Design the junction piece on which one 11 kV phase of a transformer is connected.

- Datum: the axis of a post insulator, whose end is 44 mm across with an M12 thread. The piece stands upright against that end.
- 52 mm above the datum: the supply cable's lug, 26 mm wide, on the outer face. The same M12 bolt holds a surge arrester's lead on the inner face.
- 52 mm below: the lug of a 12 mm copper rod to the coil, 24 mm wide, on the outer face, also M12.
- Bolt heads are on the inner face, and a spanner must reach them beside the insulator.
- Current: 33 A from the upper lug to the lower. In a short circuit this piece must not be weaker than the rod.
- Voltage: 12 kV class, 75 kV impulse, in air, with earthed steel 130 mm behind the piece.
- 180 a year.

Current has to pass from the upper lug to the lower one, past the insulator's bolt hole. That hole sets the section.

A flat copper plate, 140 x 40 x 5 mm, does it. At a 13.5 mm hole it keeps (40 − 13.5) x 5 = 132 mm², more than the 113 mm² of the 12 mm rod. A 4 mm plate would keep only 106 mm² and become the weaker piece. At 33 A the load is just 0.25 A/mm².

The 40 mm width is enough for both lugs and a 29 mm washer. Each end runs 18 mm past its hole's centre. On the inner face, about 20 mm stays free between the insulator and a bolt head's corners, for the arrester's lead and a spanner.

The corners have a 12 mm radius, since sharp ones would concentrate the electric field under impulse. The outline is cut from sheet, which needs no tooling for 180 a year, and tinned for lasting joints.

The part in build123d (millimetres):

```python
"""HV terminal plate, drawn lying flat: the origin is on the insulator's axis, z = 0 is the inner face, and y is the height."""

from functools import cache
from build123d import *

CLEAR = {4: 4.5, 5: 5.5, 6: 6.6, 8: 9, 10: 11, 12: 13.5, 16: 17.5}  # ISO 273 clearance holes
HV_PLATE, HV_PLATE_PITCH = (40, 140, 5), 52
CUT = Mode.SUBTRACT
ORIGIN = ((0, 0),)
X, Y, Z = Vector(1, 0, 0), Vector(0, 1, 0), Vector(0, 0, 1)


def row(count, pitch):
    return [pitch * (k - (count - 1) / 2) for k in range(count)]


def prism(axis, span, sketch, mode=Mode.ADD, centres=ORIGIN):
    plane, way = {"X": (Plane.YZ, X), "Y": (Plane.XZ, Y), "Z": (Plane.XY, Z)}[axis]
    start = Pos(way * min(span)) * plane.location
    faces = [face.moved(start * Pos(*at)) for face in sketch.faces() for at in centres]
    extrude(faces, max(span) - min(span), dir=way, mode=mode)


def pad(axis, span, size, centres=ORIGIN, r=0, mode=Mode.ADD):
    with BuildSketch() as sketch:
        RectangleRounded(*size, r) if r else Rectangle(*size)
    prism(axis, span, sketch.sketch, mode, centres)


def boss(axis, span, d, centres=ORIGIN, mode=Mode.ADD):
    with BuildSketch() as sketch:
        Circle(d / 2)
    prism(axis, span, sketch.sketch, mode, centres)


def holes(axis, span, d, centres=ORIGIN):
    boss(axis, span, d, centres, CUT)


def plate(wide, long, t, d=0, centres=ORIGIN, r=0):
    """A flat piece on z = 0, with holes of one size."""
    with BuildPart() as part:
        pad("Z", (0, t), (wide, long), r=r)
        if d:
            holes("Z", (0, t), d, centres)
    return part.part


@cache
def make_hv_terminal_plate():
    return plate(*HV_PLATE, CLEAR[12], [(0, y) for y in row(3, HV_PLATE_PITCH)], r=12)


result = make_hv_terminal_plate()
```
